Please design the motor shaft of a robot's waist joint. It carries the magnet rotor and drives a strain wave gear, at 2,020 rpm and up to 4.1 N m, reversing.

Positions are from the shaft's rear end, in mm:
- encoder ring, bore 14, from 0 to 4.4
- small bearing inside the rear end, 12 across, from 0 to 3.5
- 6804 bearings (bore 20, inner ring 23.8 across) from 7.9 to 14.9 and from 41.4 to 48.4
- rotor, bore 32, from 17.4 to 33.4, bonded; the stator bore is 62
- wave generator hub, bore 14 with a flat 6.2 from the axis, from 48.4 to 57.9, held by a 14 x 1 circlip

A 9 mm tube, steadied by the small bearing, runs through the shaft at another speed, so it mustn't touch the bore. The encoder ring, small bearing, rear 6804 and rotor go on from the rear, the rest from the front. The room inside is clean and greased. Yearly need: 20.

Everything here is round about one axis, so it is a turned part, 60.4 mm long, with one flat milled on it.

The diameters climb from each end to a collar, so each piece slides over the seats before its own. From the rear they are 14 for the encoder ring, 20 for the bearing and 32 for the rotor, which stops against a 35 mm collar. The bearing shoulders are 23.4 mm across, just under the inner rings' 23.8, so they touch nothing else.

A 10 mm bore gives the tube 0.5 mm all round, and opens to 12 for the small bearing. That leaves walls of 1 mm at the rear and about 2 at the front, or 1.2 under the flat.

The flat decides the material. Over 9.5 mm of hub and half its 6.6 mm width, 4.1 N m presses with 3 x 4,100 / (9.5 x 3.28²) = 120 MPa at the edge. Reversing, that would wear aluminium, so I choose 42CrMo4. Torsion in the plain 14/10 section is only about 10 MPa.

CAD program (FreeCAD, mm):

```python
"""Motor shaft 118. z = 0 is the joint module's rear face; the shaft's rear end lies at z = 14.1."""

import FreeCAD as App
import Part
from FreeCAD import Vector

B6804_BORE, B6804_WIDTH, B6804_RACE = 20, 7, 23.8
MR128_OUTSIDE, MR128_WIDTH = 12, 3.5
SLIP = 0.04  # play of a pilot, taken off the shaft
SHAFT_PRESS = 0.01  # bearing seats: k5 on shafts and journals, H7 in the bores
LEAD_IN = 0.4

BEARING_LIP = 1.5
WINDING_GAP = 0.5
CAP_T = 1.5
SHAFT_BORE = 10
SHAFT_END_D = 14
SHAFT_FLAT = 6.2
CIRCLIP_GROOVE_D = 13.4
CIRCLIP_GROOVE_W = 1.1
CIRCLIP_SUNK = 2.5
BOARD_T = 1.6
UNDER_BOARD = 3.5
RING_AWAY = 1.4
RING_LIP = 0.6
RING_PRESS = 0.01
MOTOR_HUB = (17, 5)

# The joint module, size 118. z runs from the rear face to the output.
cover = 22  # lengths of rear cover and red barrel
barrel = 68
end_wall = 7
winding = 6
rotor_seat = 32
gear_depth = 27.5
mesh = 10  # width of the gear's teeth

gear_floor = cover + barrel - gear_depth
bulkhead = gear_floor - BEARING_LIP - B6804_WIDTH
core_to = bulkhead - WINDING_GAP - winding
front_bearing = gear_floor - B6804_WIDTH
wave_to = gear_floor + CAP_T + 0.5 + mesh
clip_z = wave_to - CIRCLIP_SUNK
board_top = end_wall + UNDER_BOARD + BOARD_T
shaft_from = board_top + RING_AWAY + RING_LIP


def broken(points):
    """A turned section (radius, z) in which a third number chamfers that corner."""
    out = []
    for before, (r, z, *chamfer_by), after in zip(points[-1:] + points[:-1], points, points[1:] + points[:1]):
        corner = Vector(r, 0, z)
        if not chamfer_by:
            out.append(corner)
            continue
        for other in (before, after):
            way = Vector(other[0], 0, other[1]) - corner
            way.normalize()
            out.append(corner + way * chamfer_by[0])
    return out


def turn(points):
    corners = broken(points)
    section = Part.Face(Part.makePolygon(corners + corners[:1]))
    return section.revolve(Vector(0, 0, 0), Vector(0, 0, 1), 360)


def shaft_section():
    """As turned, before the circlip's groove."""
    rear, ring_seat_r, end = cover + B6804_WIDTH, (SHAFT_END_D + RING_PRESS) / 2, (SHAFT_END_D - SLIP) / 2
    seat_r, shoulder, rotor = (B6804_BORE + SHAFT_PRESS) / 2, B6804_RACE / 2 - 0.2, (rotor_seat - SLIP) / 2
    ring_to, steady_to = shaft_from + MOTOR_HUB[1], shaft_from + MR128_WIDTH
    return [
        (MR128_OUTSIDE / 2, shaft_from, 0.2),
        (ring_seat_r, shaft_from, 0.3),
        (ring_seat_r, ring_to),
        (seat_r, ring_to, 0.3),
        (seat_r, rear),
        (shoulder, rear),
        (shoulder, rear + 1),
        (rotor, rear + 1, LEAD_IN),
        (rotor, core_to),
        (rotor + 1.5, core_to),
        (rotor + 1.5, core_to + 2),
        (shoulder, core_to + 2),
        (shoulder, front_bearing),
        (seat_r, front_bearing),
        (seat_r, gear_floor - 0.2, 0.3),
        (end, gear_floor - 0.2),
        (end, wave_to, LEAD_IN),
        (SHAFT_BORE / 2, wave_to, LEAD_IN),
        (SHAFT_BORE / 2, steady_to, 0.3),
        (MR128_OUTSIDE / 2, steady_to),
    ]


shaft = turn(shaft_section())

groove = Part.makeCylinder(SHAFT_END_D / 2, CIRCLIP_GROOVE_W, Vector(0, 0, clip_z))
groove = groove.cut(Part.makeCylinder(CIRCLIP_GROOVE_D / 2, CIRCLIP_GROOVE_W, Vector(0, 0, clip_z)))
shaft = shaft.cut(groove)

# The flat drives the wave generator.
flat_from = gear_floor - 0.2
flat = Part.makeBox(rotor_seat, rotor_seat, wave_to - flat_from,
                    Vector(SHAFT_FLAT - SLIP, -rotor_seat / 2, flat_from))
shaft = shaft.cut(flat)

result = shaft.removeSplitter()
Part.show(result)
```
